This cover of a bench thermo shaker carries the controls and keeps a 52 mL spill off the mains parts below. Heights start at the bench, x and y at the drive axis.

- **Moving stack:** a collared platen, 127 × 87 mm, comes up through the top. Round it hangs a tray skirt, inside 140.7 wide and from y −50.4 to 55.4, lower edge at 115.5. Both circle at 1.5 mm radius.
- **Lower shell:** seam at 32, 195 wide, y −178 to 96.5; lip 3 high, inset 1.9; front tongue 136 × 5; post tops at 96, at (±80, −115.5) and (±76, 12.5).
- **Rear panel:** x −35 to 89, y from 90, top at 117.
- **Controls:** display and key board; from the panel's middle, screws at (±54, 4), (±54, 33), 10.8 deep, and (±45, −22), (±13, −34), 15.6 deep. Display window 80 × 17.5 at (0, 18.5), its pane 92 × 27.5 × 1; eight key buttons, 3.5 across, at (±64, 18.5), (±64, −19.5), (±25, −19.5), (0, −5.5) and (0, −33.5); over them a keypad film, 178 × 99 and 0.25 thick.
- **Air:** 38 m³/h leaves through the sides.

Wiped with ethanol. 2,000 a year.

Spills decide the top. A well of 160 × 156 mm has its floor at 114, 1.5 mm under the tray's skirt. The platen passes through an opening of 132.5 × 92.5, which leaves 1.25 mm all round its orbit. A rim 7 mm high edges that opening and stands inside the skirt, 1.1 mm clear. Outside the rim the well measures about 12,000 mm², so 52 mL stands 4.4 mm deep. A 22 mm scupper drains it over the rear wall, beside the rear panel.

The shell is moulded in flame-retardant PC-ABS with 3 mm walls, as 2,000 a year pay for the tool. Each side has 26 slots, 3 mm wide, made by slides. Together they open about 5,400 mm², so the air leaves at only 2 m/s.

The panel slopes at 42°. Its eight screw bosses stand upright, so the mould opens straight, and their blind holes are drilled afterwards, square to the panel. A 0.3 mm recess takes the keypad film.

The part in CadQuery (millimetres):

```python
"""Upper shell. Heights start at the bench; the drive axis stands at x = 0, y = 49.5."""

import math
import cadquery as cq


def four(x, y, about=(0, 0)):
    return [(about[0] + i * x, about[1] + j * y) for j in (-1, 1) for i in (-1, 1)]


WALL, DRAFT, SKIN = 3, 1, 1.4
SHUT_OFF, ROOT_R = 3, 1  # the lean of edges along which a mould's halves meet; the radius at the roots of thin walls and posts
SEAM = 32
CREST = 135
HALF, REAR = 97.5, 146
SEAM_LINE = (SEAM, HALF, -128.5, REAR, 17)
SIDE_LEAN = 2.5
BOW_R, REAR_R, CROWN_R, CROWN_Y, BLEND_R, EDGE_R = 385, 5, 1100, -10, 28, 2.5
TONGUE_W, TONGUE_H, TONGUE_LEAN, PLAY = 136, 5, 15, 0.2
LIP_H = 3
WELL_W, WELL_FRONT, WELL_REAR, WELL_R, WELL_FLOOR = 160, -22, 134, 14, 114
RIM_W, RIM_D, RIM_H, RIM_WALL = 132.5, 92.5, 7, 1.5  # spill rim round the platen, up inside the tray's skirt
SCUPPER_X, SCUPPER_W = -53, 22  # drains the well over the rear wall, beside the rear panel
VENTS, VENT_PITCH, VENT_W, VENT_LEAN, VENT_Y, VENT_ROWS = 13, 9.2, 3, 15, -12.5, ((45, 76), (81, 112))
REAR_WINDOW = (-32.5, 87.5, 111)  # left, right, top
POSTS = [(-80, -66), (80, -66), (-76, 62), (76, 62)]
POST_TOP = 96
SLOPE = 42
PANEL = cq.Location((0, -89.5, 93), (SLOPE, 0, 0))
FILM_W = 178
FILM_TOP = 50.5
FILM_LOW = -48.5
FILM_BOWS = (640, 280)
FILM_CORNERS = (9, 16)
RECESS = 0.3
LCD_Y, LCD_WINDOW = 18.5, (80, 17.5)
PANE, PANE_T = (92, 27.5), 1  # in a rebate, right under the film
KEY_X, KEY_Y, ARROW_X, ARROW_Y, KEY_D, ARROW_D = 64, -19.5, 25, 14, 16, 14
KEYS = {"multi step": (-KEY_X, LCD_Y, KEY_D), "short mix": (KEY_X, LCD_Y, KEY_D), "menu": (-KEY_X, KEY_Y, KEY_D), "start": (KEY_X, KEY_Y, KEY_D),
        "left": (-ARROW_X, KEY_Y, ARROW_D), "right": (ARROW_X, KEY_Y, ARROW_D), "up": (0, KEY_Y + ARROW_Y, ARROW_D), "down": (0, KEY_Y - ARROW_Y, ARROW_D)}
PCB_T = 1.6
KEYS_DEPTH = 15.6
SPACER_H = 3.18
LCD_HOLES = four(54, 14.5, (0, LCD_Y))
KEY_HOLES = [(-45, -22), (45, -22), (-13, -34), (13, -34)]
LCD_DEPTH = KEYS_DEPTH - SPACER_H - PCB_T
PANEL_BOSS, PANEL_BOSS_AHEAD, PILOT_D, PILOT_DEPTH = (11, 5.8), 2.5, 2.3, 8.5  # upright bosses, drilled square to the panel from inside
THROW, TOP_Y = 1.5, 51
AXIS = (0, TOP_Y - THROW)


def beyond(place):
    """All the space above a plane."""
    return cq.Workplane(cq.Plane(place)).rect(2000, 2000).extrude(1000)


def rounded(width, height, r):
    return cq.Sketch().rect(width, height).vertices().fillet(r).reset()


def raised(sketch, place, height):
    """A sketch laid on a sloping place and extruded straight up."""
    face = sketch.reset().faces().val().moved(place)
    return cq.Workplane(obj=cq.Solid.extrudeLinear(face, cq.Vector(0, 0, height)))


def outline(line, inset, height):
    """The housing's plan at one height, extruded: bowed front, straight sides."""
    z, half, front, rear, corner = line
    x = half - inset
    y = front + BOW_R - math.sqrt((BOW_R - inset) ** 2 - x ** 2)
    return (
        cq.Workplane(origin=(0, 0, z))
        .moveTo(-x, y)
        .threePointArc((0, front + inset), (x, y))
        .lineTo(x, rear - inset)
        .lineTo(-x, rear - inset)
        .close()
        .extrude(height)
        .edges("|Z").edges(">Y").fillet(REAR_R - inset)
        .edges("|Z").edges("<Y").fillet(corner - inset)
    )


def hood(inset):
    """The upper shell's body: drafted walls, crowned top, sloped panel."""
    _, _, front, _, corner = SEAM_LINE
    height = CREST + 1 - SEAM
    body = cq.Workplane(obj=cq.Solid.makeCone(
        BOW_R - inset, BOW_R - inset - height * math.tan(math.radians(DRAFT)), height, cq.Vector(0, front + BOW_R, SEAM)))
    for x, y, turn, lean in ((HALF, 0, 0, SIDE_LEAN), (-HALF, 0, 180, SIDE_LEAN), (0, REAR, 90, DRAFT)):
        body = body.cut(beyond(cq.Location((x, y, SEAM), (0, 0, turn)) * cq.Location((-inset, 0, 0), (0, 90 - lean, 0))))
    for side, r in ((-1, corner), (1, REAR_R)):
        body = body.edges().filter(lambda e: e.BoundingBox().zlen > height - 1 and side * e.Center().y > 0).fillet(r - inset)
    body = body.intersect(cq.Workplane("XZ", origin=(0, CROWN_Y, CREST - CROWN_R)).sphere(CROWN_R - inset))
    body = body.cut(beyond(PANEL * cq.Location((0, 0, -inset))))
    body = body.faces(cq.selectors.ParallelDirSelector(cq.Plane(PANEL).zDir)).edges(">Z").fillet(BLEND_R - inset)
    walls = body.faces().filter(lambda f: abs(f.normalAt().z) < 0.1)
    return walls.edges().filter(lambda e: e.BoundingBox().zmin > SEAM + 1).fillet(max(EDGE_R - inset, 1))


def well(grow):
    return (
        cq.Workplane(origin=(0, (WELL_FRONT + WELL_REAR) / 2, WELL_FLOOR - grow))
        .placeSketch(rounded(WELL_W + 2 * grow, WELL_REAR - WELL_FRONT + 2 * grow, WELL_R + grow))
        .extrude(30, taper=-DRAFT)
        .faces("<Z").edges().fillet(1.5 + grow)
    )


def well_mouth(body):
    """The edges where the well breaks through the crown."""
    return body.newObject(body.faces("%SPHERE").val().innerWires()[0].Edges())


def scupper(grow):
    return (
        cq.Workplane(origin=(SCUPPER_X, WELL_REAR - 2 + 10, WELL_FLOOR - grow))
        .rect(SCUPPER_W + 2 * grow, 20)
        .extrude(30, taper=-DRAFT)
        .edges("|Y").edges("<Z").fillet(1.5 + grow)
    )


def film_outline(grow):
    film = cq.Sketch().rect(FILM_W + 2 * grow, 200)
    for y, r in ((FILM_TOP - FILM_BOWS[0], FILM_BOWS[0]), (FILM_LOW + FILM_BOWS[1], FILM_BOWS[1])):
        film = film.push([(0, y)]).circle(r + grow, mode="i").reset()
    film = film.vertices(">Y").fillet(FILM_CORNERS[0] + grow).reset()
    return film.vertices("<Y").fillet(FILM_CORNERS[1] + grow).reset()


def cones(places, d, h, draft=DRAFT):
    """Drafted rounds, d across at their narrow end: the top, or with h < 0 the bottom."""
    wide = d / 2 + abs(h) * math.tan(math.radians(draft))
    cone = cq.Solid.makeCone(wide, d / 2, h) if h > 0 else cq.Solid.makeCone(d / 2, wide, -h)
    return cq.Workplane().pushPoints(places).eachpoint(lambda loc: cone.moved(loc), True)


def panel_seats():
    return on_panel(LCD_HOLES, LCD_DEPTH) + on_panel(KEY_HOLES, KEYS_DEPTH)


def panel_boss(seat):
    x, y, z = seat.toTuple()[0]
    boss = cq.Workplane(origin=(x, y - PANEL_BOSS_AHEAD, z - 8)).slot2D(*PANEL_BOSS, 90).extrude(30, taper=-DRAFT / 2)
    for side in (seat, seat * cq.Location((0, -PANEL_BOSS[1] / 2, 0), (-90, 0, 0))):
        boss = boss.intersect(beyond(side))
    return boss


def upper_moulding():
    posts = [(x, y, POST_TOP) for x, y in POSTS]

    room = hood(WALL).cut(well(WALL))
    room = well_mouth(room).fillet(WALL / 2)
    room = room.cut(scupper(WALL)).cut(cones(posts, 7, -20))
    room = room.edges().filter(
        lambda e: e.Center().z > POST_TOP + 10 and any(math.dist(e.Center().toTuple()[:2], post) < 5 for post in POSTS)
    ).fillet(ROOT_R)
    for seat in panel_seats():
        room = room.cut(panel_boss(seat))
    room = room.union(outline(SEAM_LINE, SKIN, LIP_H + PLAY))  # rebate for the lip

    shell = hood(0).cut(well(0))
    shell = well_mouth(shell).fillet(1.5)
    shell = shell.cut(scupper(0)).cut(room)

    rim = (
        cq.Workplane(origin=(*AXIS, WELL_FLOOR))
        .placeSketch(rounded(RIM_W + 2 * RIM_WALL, RIM_D + 2 * RIM_WALL, 2 + RIM_WALL))
        .extrude(RIM_H, taper=DRAFT)
    )
    reach_x, reach_y = RIM_W / 2 + RIM_WALL + 1, RIM_D / 2 + RIM_WALL + 1
    shell = shell.union(rim).edges(cq.selectors.BoxSelector(
        (AXIS[0] - reach_x, AXIS[1] - reach_y, WELL_FLOOR - 0.1), (AXIS[0] + reach_x, AXIS[1] + reach_y, WELL_FLOOR + 0.1)
    )).fillet(ROOT_R)
    shell = shell.cut(
        cq.Workplane(origin=(*AXIS, WELL_FLOOR - WALL))
        .placeSketch(rounded(RIM_W, RIM_D, 2))
        .extrude(WALL + RIM_H, taper=-DRAFT)
    )

    lean = math.radians(VENT_LEAN)
    for x in (HALF - 4, 4 - HALF):
        for low, high in VENT_ROWS:
            z = (low + high) / 2
            shell = shell.cut(
                cq.Workplane("YZ", origin=(x, 0, 0))
                .pushPoints([(VENT_Y + k * VENT_PITCH + (z - VENT_ROWS[0][0]) * math.tan(lean), z) for k in range(VENTS)])
                .slot2D((high - low) / math.cos(lean) + VENT_W, VENT_W, 90 - VENT_LEAN)
                .extrude(6, both=True)
            )

    shell = shell.cut(raised(film_outline(PLAY), PANEL * cq.Location((0, 0, -RECESS)), 1))
    pane = rounded(PANE[0] + 2 * PLAY, PANE[1] + PANE_T + 2 * PLAY, 2)
    shell = shell.cut(raised(pane, on_panel([(0, LCD_Y - PANE_T / 2)], RECESS + PANE_T)[0], 2))

    places = on_panel([(0, LCD_Y), *[key[:2] for key in KEYS.values()]], WALL / 2)
    window, *keys = [(x, y, z - 10) for x, y, z in (place.toTuple()[0] for place in places)]
    shell = shell.cut(
        cq.Workplane(origin=window)
        .placeSketch(rounded(LCD_WINDOW[0] + 1, (LCD_WINDOW[1] + 3.5) * math.cos(math.radians(SLOPE)), 1))
        .extrude(22, taper=-DRAFT)
    )
    shell = shell.cut(cones(keys, 7, -20))
    shell = shell.cut(cones(posts, 2.5, 14.5, DRAFT / 2))
    for gap in seam_notches():
        shell = shell.cut(gap)
    return shell


def seam_notches():
    """For the lower shell's tongue, and round the rear panel."""
    left, right, top = REAR_WINDOW
    return [notch(0, TONGUE_W + 2 * PLAY, TONGUE_H + PLAY, -100), notch((left + right) / 2, right - left, top - SEAM, REAR + 34, SHUT_OFF)]


def notch(x, width, height, y, lean=TONGUE_LEAN):
    """A drafted, round-cornered block that stands on the seam and reaches 40 forward of y."""
    top = width / 2 - height * math.tan(math.radians(lean))
    return (
        cq.Workplane("XZ", origin=(x, y, SEAM))
        .polyline([(-width / 2, 0), (width / 2, 0), (top, height), (-top, height)])
        .close()
        .extrude(40)
        .edges("|Y").edges(">Z").fillet(3)
    )


def on_panel(places, depth):
    return [PANEL * cq.Location((x, y, -depth)) for x, y in places]


pilot = cq.Solid.makeCylinder(PILOT_D / 2, PILOT_DEPTH)
pilots = cq.Workplane().pushPoints(panel_seats()).eachpoint(lambda loc: pilot.moved(loc), True)

result = upper_moulding().cut(pilots)
```
